Wanted: the upper skin of a drone's left outer wing, 120 a year.

Take the leading edge at the inner end as datum. The panel is 1,028 long. Its chord shrinks from 380 to 268 while the leading edge moves back 66. The upper surface rises to 11.1 % of the chord at 35 %, and runs straight from 70 % to the trailing edge. The skin meets the lower one on the chord plane, at nose and tail.

Inside, strips along the span support it, at most 38 apart, and ribs cross it. The aileron hinges on this skin at 85.5 % of the chord, from about 200 out to the tip; its cloth hinge tape is glued on top. Two latch catches sit at the inner end, at 72 and 333 aft, each on two 2.2 mm screws 8 apart and about 9 from the end.

Spars take the bending. The skin sees 640 Pa in a 2 g pull-up, sun and rain.

The surface must be true on the outside, and bending is carried elsewhere. I form it from ABS sheet in a hollow tool, so that the outside takes the tool's shape, then trim and paint it. Laminate would be lighter, but takes far more hand work for each skin.

A wall of 1 mm is enough between the strips. At 640 Pa over 38 mm, held at both edges, the stress is 0.5 × 0.00064 × 38² = 0.5 MPa and the skin bulges about 0.02 mm. Without the strips it would not hold its curve.

The sheet ends on the chord plane, less 0.1 mm for the glued seam. It opens downward and leaves the tool freely.

The aileron's cut-out begins 0.7 mm ahead of the hinge line, which leaves a narrow gap for the tape to bridge. Its inner corner has a 2 mm radius, so that a crack doesn't start there. Four 2.5 mm holes let the catch screws pass; they bite in the part behind the skin.

The model, in CadQuery:

```python
"""Outer top skin left."""

import math
import cadquery as cq

SKIN = 1  # wing and fin skins
BUTT = 0.19 / 2  # a formed shell stops so far short of each glued seam
PAST = 0.3  # and its tool runs so far past it
CLEAR = {2.2: 2.5, 2.9: 3.2, 3: 3.4, 4: 4.5, 5: 5.5, 6: 6.6}  # clearance holes
WING_TOP = ((0, 0), (0.0125, 2.7), (0.05, 5.6), (0.1, 7.8), (0.2, 10.1), (0.35, 11.1), (0.5, 10.4), (0.6, 9.25), (0.7, 7.4), (1, 0.38))
WING_Z = 438
CHORD, TIP_CHORD = 380, 268
SEAM_Y, SEAM_GAP = 685, 0.9  # where the outer panels come off
PANEL, SWEEP, DIHEDRAL = 1028, 66, 1
ROOT_RIB_W = 16
WING_LATCH_X = (-72, -333)
AILERON_HINGE, AILERON_FROM, AILERON_HORN = 0.855, 200, 385  # share of the chord; distances from the seam
HINGE_GAP, END_GAP = 0.7, 2
LATCH_SEAM = 3.5
CATCH_SCREWS = ((6, -4), (6, 4))
BAIL_Z = 3.4


def blend(knots, values, s):
    """The value at s on a smooth curve through the given ones that never overshoots them."""
    last = len(knots) - 1
    k = min(max(sum(knot <= s for knot in knots) - 1, 0), last - 1)

    def rate(i):
        return (values[i + 1] - values[i]) / (knots[i + 1] - knots[i])

    def slope(i):
        if i in (0, last):
            return rate(min(i, last - 1))
        a, b = knots[i] - knots[i - 1], knots[i + 1] - knots[i]
        return 3 * (a + b) / ((a + 2 * b) / rate(i - 1) + (2 * a + b) / rate(i)) if rate(i - 1) * rate(i) > 0 else 0

    h = knots[k + 1] - knots[k]
    t = (s - knots[k]) / h
    return ((1 + 2 * t) * (1 - t) ** 2 * values[k] + t * (1 - t) ** 2 * h * slope(k)
            + t * t * (3 - 2 * t) * values[k + 1] + t * t * (t - 1) * h * slope(k + 1))


def closed(points, *corners):
    """A smooth curve through the points, closed by straight lines over the corners."""
    rest = [points[-1], *corners, points[0]]
    # The sections of a loft share their knots.
    curve = cq.Edge.makeSpline(points, parameters=list(range(len(points))))
    return cq.Wire.assembleEdges([curve, *(cq.Edge.makeLine(a, b) for a, b in zip(rest, rest[1:]))])


def foil_height(side, u):
    (u0, z0), (_, z1) = side[-2:]
    rate = (z1 - z0) / (1 - u0)
    if u >= u0:
        return (z0 + rate * (u - u0)) / 100
    table = (*side[:-1], (u0 + 0.01, z0 + rate * 0.01))
    return blend([math.sqrt(p[0]) for p in table], [p[1] for p in table], math.sqrt(u)) / 100


def foil_point(side, chord, u, inset=0):
    """A point (x, z) of one side, or of the line that lies inset under it."""
    if u == 0:
        return cq.Vector(-inset, 0)
    rate = (foil_height(side, u + 1e-5) - foil_height(side, u - 1e-5)) / 2e-5
    normal = cq.Vector(-rate * -1, 1).normalized()
    return cq.Vector(-u * chord, foil_height(side, u) * chord) - normal * inset


def foil_points(side, chord, inset=0, end=1):
    """From the nose over the curved part, and last the end of the straight run."""
    curved = side[-2][0]
    return [foil_point(side, chord, curved * (k / 14) ** 2, inset) for k in range(15)] + [foil_point(side, chord, end, inset)]


def wing_station(y):
    """The outer panel's leading edge and chord, y out from the seam."""
    return -SWEEP * y / PANEL, CHORD + (TIP_CHORD - CHORD) * y / PANEL


def centre_station(y):
    return 0, CHORD


def surface(side, station, u, y):
    nose, chord = station(y)
    p = foil_point(side, chord, u)
    return cq.Vector(nose + p.x, y, p.y)


def on_surface(side, station, x, y):
    """A place on a skin, its x along the span and its z outward."""
    def at(x, y):
        nose, chord = station(y)
        return surface(side, station, (nose - x) / chord, y)
    span, ahead = at(x, y + 1) - at(x, y - 1), at(x + 1, y) - at(x - 1, y)
    return cq.Plane(at(x, y), span, ahead.cross(span))


def half_panel(side, station, y0, y1, inset=0):
    """What lies under the top side, to just past the chord plane; inset, it is the room under the skin."""
    past, wires = -(PAST + inset), []
    for y in (y0, ROOT_RIB_W + inset, y1):
        nose, chord = station(y)
        points = [cq.Vector(nose + p.x, y, p.y) for p in foil_points(side, chord, inset, 1 - inset / chord)]
        wires.append(closed(points[:-1], points[-1], cq.Vector(points[-1].x, y, past), cq.Vector(points[0].x, y, past)))
    return cq.Workplane(obj=cq.Solid.makeLoft(wires, True))


def skin(side, station, y0, y1):
    shell = half_panel(side, station, y0 + BUTT, y1 - BUTT).cut(half_panel(side, station, y0 - 1, y1 + 1, SKIN))
    above = cq.Workplane("XY", origin=(0, 0, BUTT)).rect(3 * CHORD, 3 * PANEL).extrude(100)
    return shell.intersect(above)


CENTRE = cq.Location((0, 0, WING_Z))
OUTER = cq.Location((0, SEAM_Y + SEAM_GAP, WING_Z), (1, 0, 0), DIHEDRAL)


def hinge_line(side, station, u, y):
    """A hinge on the upper skin: y along it, x forward in the skin."""
    at = surface(side, station, u, y)
    along = surface(side, station, u, y + 1) - at
    normal = (at - surface(side, station, 1, y)).cross(along)
    return cq.Plane(at, along.cross(normal), normal)


AILERON_AXIS = hinge_line(WING_TOP, wing_station, AILERON_HINGE, AILERON_HORN)
AILERON_START = AILERON_FROM - AILERON_HORN
WING_LATCHES = [on_surface(WING_TOP, centre_station, x, SEAM_Y + LATCH_SEAM) for x in WING_LATCH_X]
WING_CATCHES = [
    on_surface(WING_TOP, wing_station, x,
               (OUTER.inverse * CENTRE * cq.Location(latch) * cq.Location((0, 0, BAIL_Z))).toTuple()[0][1])
    for x, latch in zip(WING_LATCH_X, WING_LATCHES)
]


def plan(at):
    """A place as it is seen from above."""
    return cq.Plane((at.origin.x, at.origin.y, 0), (at.xDir.x, at.xDir.y, 0), (0, 0, 1))


def aileron_cut(ahead):
    """The aileron's cut-out, which begins so far ahead of the hinge."""
    return (
        cq.Workplane(plan(AILERON_AXIS))
        .center(ahead - 120, AILERON_START - END_GAP - 1)
        .box(120, PANEL, 100, centered=(False, False, True))
        .edges("|Z")
        .fillet(2)
    )


def make_outer_top_skin_left():
    top = skin(WING_TOP, wing_station, 0, PANEL).cut(aileron_cut(HINGE_GAP))
    for catch in WING_CATCHES:
        top = top.cut(cq.Workplane(catch).pushPoints(CATCH_SCREWS).circle(CLEAR[2.2] / 2).extrude(3, both=True))
    return top


result = make_outer_top_skin_left()
```
